- Sits behind the magnets on the rotor of a small motor and supplies metal that can be removed to balance it.
- Measured from the magnets' rear face, the steel shaft has a ground 6.52 mm seat for 4 mm, then drops to 6.4 mm. The ring comes on from that thinner end.
- The magnets are 10.55 mm across, in an 11.2 mm sleeve. Their two-pole field mustn't be diverted at the ends.
- The rotor turns inside a winding with a 12 mm bore. A locknut with an 11.46 mm thread core must also pass over it when bearings are fitted.
- Speed 60,000 rpm. The ring may not shift on the shaft, or the balance is lost.
- Dry air flows past.
- We need 3,000 a year.

Magnetic steel here would draw the magnets' field out at the end, so the ring is titanium grade 5, which is non-magnetic and strong. It is turned from bar and its bore is ground.

The bore is 6.5 mm on a 6.52 mm seat, a press fit. Even if the shaft didn't give at all, the ring would carry 0.02 / 6.5 x 114 GPa = 350 MPa, under half its yield strength. At 60,000 rpm the rim runs at 35 m/s; the hoop stress is about 5 MPa and opens the bore by only 0.0003 mm, so the fit holds.

At 11.2 mm outside, it is flush with the sleeve and passes through the locknut. Its 4 mm length uses the whole seat. Each cubic millimetre taken off near the rim, 5.5 mm from the axis, corrects 0.0044 g x 5.5 mm = 0.024 g mm.

The bore's 0.3 mm chamfers start it straight on the press.

The part in CadQuery (millimetres):

```python
"""Balance ring."""

import cadquery as cq

EDGE = 0.2
ROTOR_D = 11.2
BALANCE_BORE = 6.5
BALANCE_L = 4

balance = (
    cq.Workplane("XY")
    .circle(ROTOR_D / 2)
    .extrude(BALANCE_L)
    .edges("%CIRCLE")
    .chamfer(EDGE)
    .faces(">Z")
    .workplane()
    .hole(BALANCE_BORE)
    .edges(cq.selectors.RadiusNthSelector(0))
    .chamfer(0.3)
)

result = balance
```
